A hand lever locks a drone's folding arm open through a short link that passes dead centre.

Datum: the arm's pivot; x out along the arm, y toward the latch, z along the pivot.
- The lever turns on an 8 mm post at (36, 56), between plates 62 mm apart.
- The link, 4 mm thick, hangs on a 5 mm pin at (120, 53). Its far end sits at (54, 56.3) in a lug 16 mm wide that reaches y = 62.5.
- A catch 14 mm wide turns on a 4 mm pin at (137.5, 63). Its 5 mm spring lies along y at x = 149.5, from 62 to 71.
- Shut, the lever rests on a 4 mm cross pin at (138.5, 51.5). The arm tube fills everything below y = 45. Up to x = 90 a round socket on it, 57 mm across, reaches y = 48.5, and from x = 46 to 56 its pads fill the full width below y = 48.
- The link pushes outward with 1.3 kN.
- To open, a gloved hand lifts the lever about 25 degrees; it then follows the arm inward.
- 12,000 a year, outdoors.

The lever needs a wide root for the post, a narrow waist for the catch and a grip beyond it. As a channel open toward the arm, all of that draws from one die, so it is die-cast in A380 and painted.

At the root it is a little narrower than the 62 mm between the plates, which guide it. The channel leaves room there for the 16 mm lug. Walls of about 4 mm bear on the post at 650 / (8 × 4) = 20 MPa each.

At the link pin the channel closes to about 5 mm, so the walls hold the pin less than 0.5 mm from the link's faces and it hardly bends. Beyond, it opens again to 16 mm for the catch. A small peg holds the spring.

The flanges rest on the cross pin with the lever 3 degrees past dead centre, so the link's push keeps it shut. The grip ends about 150 mm from the post and curves away from the tube for gloved fingers. Pin holes are reamed in line through both flanges.

The model, in FreeCAD:

```python
"""Latch lever."""

import math

import FreeCAD as App
import Part
from FreeCAD import Vector

DRAFT = 1
BEAM_H = 62
ARM_OFFSET = 20
PIN_PRESS = 0.03  # holes for pressed pins are reamed so much under size
POST_D = 8
LEVER_PIVOT = (36, 56)
LINK_PIN = (120, 53)
CATCH_PIN = (137.5, 63)
LINK_T = 4
SPRING_X = 149.5
SPRING_Y = 62
SPRING_L = 9
SPRING_PEG = 2.15
STRIKER = (88.5, 31.5)


def tan(degrees):
    return math.tan(math.radians(degrees))


def outline(*corners, z=0, inset=0):
    """A wire at height z through corners (x, y), or (x, y, radius) where they are rounded, moved inward by inset."""
    if sum(a[0] * b[1] - a[1] * b[0] for a, b in zip(corners, corners[1:] + corners[:1])) < 0:
        corners = corners[::-1]
    points, turns = [Vector(c[0], c[1], z) for c in corners], []
    for k, p in enumerate(points):
        r = corners[k][2] if len(corners[k]) > 2 else 0
        u = (points[k - 1] - p).normalize()
        v = (points[(k + 1) % len(points)] - p).normalize()
        if inset:
            m, n = Vector(u.y, -u.x, 0), Vector(-v.y, v.x, 0)  # inward normals of both sides
            p = p + (m + n) * (inset / (1 + m.dot(n)))
            if r:
                r += inset if v.dot(m) < 0 else -inset
        if r:
            half = u.getAngle(v) / 2
            reach = r / math.tan(half)
            middle = (u + v).normalize() * (r / math.sin(half) - r)
            turns.append((p + u * reach, p + middle, p + v * reach))
        else:
            turns.append((p,))
    edges = []
    for a, b in zip(turns, turns[1:] + turns[:1]):
        if len(a) == 3:
            edges.append(Part.Arc(*a).toShape())
        if (a[-1] - b[0]).Length > 1e-6:
            edges.append(Part.LineSegment(a[-1], b[0]).toShape())
    return Part.Wire(edges)


def across(*half):
    """The corners of an upper half, and their mirror image across y = 0."""
    return [*half, *((c[0], -c[1], *c[2:]) for c in half[::-1])]


def prism(corners, z0, z1, draft=0):
    """The outline raised from z0 to z1; with draft it narrows toward z1."""
    if draft:
        ends = [outline(*corners, z=z0), outline(*corners, z=z1, inset=(z1 - z0) * tan(draft))]
        return Part.makeLoft(ends, True, True)
    return Part.Face(outline(*corners, z=z0)).extrude(Vector(0, 0, z1 - z0))


def along_y(shape):
    """Turn a shape drawn in (x, z) and raised along z, so that it rises along y."""
    return shape.rotated(Vector(0, 0, 0), Vector(1, 0, 0), -90)


def peg(d, y0, y1, draft):
    """A round peg on the spring's axis, d across at y0; it narrows down to y1."""
    h = y0 - y1
    return Part.makeCone(d / 2, d / 2 - h * tan(draft), h, Vector(SPRING_X, y0, 0), Vector(0, -1, 0))


def hole(at, top, d, depth):
    """A reamed hole, down from z = top."""
    return Part.makeCylinder(d / 2, depth, Vector(*at, top), Vector(0, 0, -1))


LEVER_HALF, LEVER_GAP = 11, 7.6
LEVER_REST = ARM_OFFSET + STRIKER[1] + 2.05  # its flanges lie on the cross pin, which STRIKER places from (50, 20), on the tube's axis
LEVER_EDGE = [(27, 48.5), (42, 48.5), (46, 49.5), (104, 49.5), (112, 46.5), (126, 46.5), (131, LEVER_REST), (142, LEVER_REST), (146, 57), (150, 71), (168, 75.5), (184, 78)]
LEVER_HOLES = [hole(LEVER_PIVOT, BEAM_H / 2, POST_D, BEAM_H + 2),
               *(hole(at, LEVER_HALF + 1, d - PIN_PRESS, 2 * LEVER_HALF + 4) for at, d in ((LINK_PIN, 5), (CATCH_PIN, 4)))]


def lever_channel():
    """The room between the lever's flanges, open toward the tube; it narrows to carry the link's pin close to the link."""
    side = [(20, 40), (20, 75), (44, 75), (46, 64), (100, 61), (122, 60), (134, 69), (144, 71), (150, 71), (150, 40)]
    x, wide, narrow = LINK_PIN[0], LEVER_GAP + 0.6, LINK_T / 2 + 0.6
    front = across((10, 26.5), (45, 26.5, 8), (88, wide, 20), (x - 7, wide), (x - 5.5, narrow), (x + 5.5, narrow), (x + 7, wide), (160, wide))
    return prism(side, -40, 40).common(along_y(prism(front, 44, 76, DRAFT)))


def lever_casting():
    back = [(184, 80.5), (168, 79.3, 30), (149, 75.4, 20), (132.5, 72, 8), (121, 63.2, 12), (100, 64.2), (46, 67.2), (29, 66, 7)]
    front = across((20, BEAM_H / 2 - 0.3), (46, BEAM_H / 2 - 0.3, 10), (89, LEVER_HALF + 0.5, 20), (150, LEVER_HALF + 0.5), (190, LEVER_HALF + 3))
    piece = prism(LEVER_EDGE + back, -40, 40)
    piece = piece.common(along_y(prism(front, 44, 84, DRAFT)))
    piece = piece.cut(lever_channel())
    stop = SPRING_Y + SPRING_L
    piece = piece.fuse(peg(3.7, stop + 2, stop - SPRING_PEG, 3))  # spring peg and stop
    piece = piece.fuse(peg(6.5, stop + 2.5, stop, 3))
    return piece.removeSplitter()


blank = lever_casting()

result = blank.cut(LEVER_HOLES).removeSplitter()
Part.show(result)
```
